A small drone is switched on by a finger on its roof. You design the button between the roof and a switch on the board below. Heights are from the tip of the switch's released plunger.

The plunger is 2.5 mm across, stands 2.0 mm out of its body, travels 0.25 mm and needs 1.6 N. The roof has an 8.3 mm hole on the same axis. The roof's inner seat round the hole is at 3.6 mm and 11 mm across, and the hole flares to 9 mm there. The outer surface is at about 5.5 mm, and the button should lie flush.

The board is fitted first, with the button already on it; the roof is then lowered over both. The button must not fall out or rattle, and must not rest on the roof. Dry outdoor use. Volume: 100,000 a year.

The button rides on the switch alone, so the roof's tolerance cannot hold it down. A hollow stem grips the plunger: its bore is 2.46 mm on 2.5, over 1.5 mm of length. That leaves 0.5 mm to the switch's body, twice the travel.

The cap is 8 mm across in the 8.3 mm hole. Its flange is 10 mm across, wider than the flared mouth, so the button stays captive if the stem lets go. The flange's top lies at 3.3 mm, 0.3 below the seat, and so never touches in use.

ABS suits a light press fit and matches a moulded roof. The cap's walls are 1.0 mm and its top 1.2 mm. The stem is cored right up to the top, as a solid one would sink deeply in the visible face. Its wall is 0.9 mm round the plunger, but 1.35 mm where it meets the top. About 0.7 mm is the usual limit behind a 1.2 mm face, so a faint ring may still sink there. The mould needs a fine spark-eroded texture on the top face to hide it, and the first mouldings must be checked for the ring. A 0.3 mm chamfer breaks the top edge.

The part in CadQuery (millimetres):

```python
"""Power button. A cap with a captive flange, on a stem that is pressed onto the switch's plunger.

Z is up, and the tip of the released plunger, the brief's zero, is at z = 47.8.
"""

import math
import cadquery as cq

WALL = 1.2
THIN_WALL = 1.0
DRAFT = 1.0
FINE_DRAFT = 0.6
BUTTON_D = 8
BUTTON_SEAT_Z = 51.4
BUTTON_TOP = 53.3
BUTTON_FLANGE_Z = BUTTON_SEAT_Z - 0.3                   # the button rides on the switch, clear of its seat
BUTTON_STEM, BUTTON_GRIP = 4.3, 1.5                     # the stem is pressed so far onto the switch's plunger
BOARD_T = 1.0
FLIGHT_Z = 41.8
SWITCH_H = 5
PLUNGER_D = 2.5


def slope(angle):
    return math.tan(math.radians(angle))


def post(d, z0, z1, draft=FINE_DRAFT):
    """A boss or cored hole, d across at z0, narrowing to z1 by its draft."""
    end_r = d / 2 - abs(z1 - z0) * slope(draft)
    return (
        cq.Workplane("XZ")
        .polyline([(0, z0), (d / 2, z0), (end_r, z1), (0, z1)])
        .close()
        .revolve(360, (0, 0, 0), (0, 1, 0))
    )


plunger_top = FLIGHT_Z + BOARD_T + SWITCH_H
button = (
    post(BUTTON_D, BUTTON_FLANGE_Z, BUTTON_TOP, DRAFT)
    .faces(">Z").edges().chamfer(0.3)
    .union(post(BUTTON_D + 2, BUTTON_FLANGE_Z, BUTTON_FLANGE_Z - THIN_WALL))
    .cut(post(BUTTON_D - 2 * THIN_WALL, BUTTON_FLANGE_Z - THIN_WALL, BUTTON_TOP - WALL, DRAFT))
    .union(post(BUTTON_STEM, BUTTON_TOP - WALL, plunger_top - BUTTON_GRIP))
    .cut(post(PLUNGER_D - 0.04, plunger_top - BUTTON_GRIP, plunger_top, 0))
    .cut(post(PLUNGER_D - 0.8, plunger_top, BUTTON_TOP - WALL))
)

result = button
```
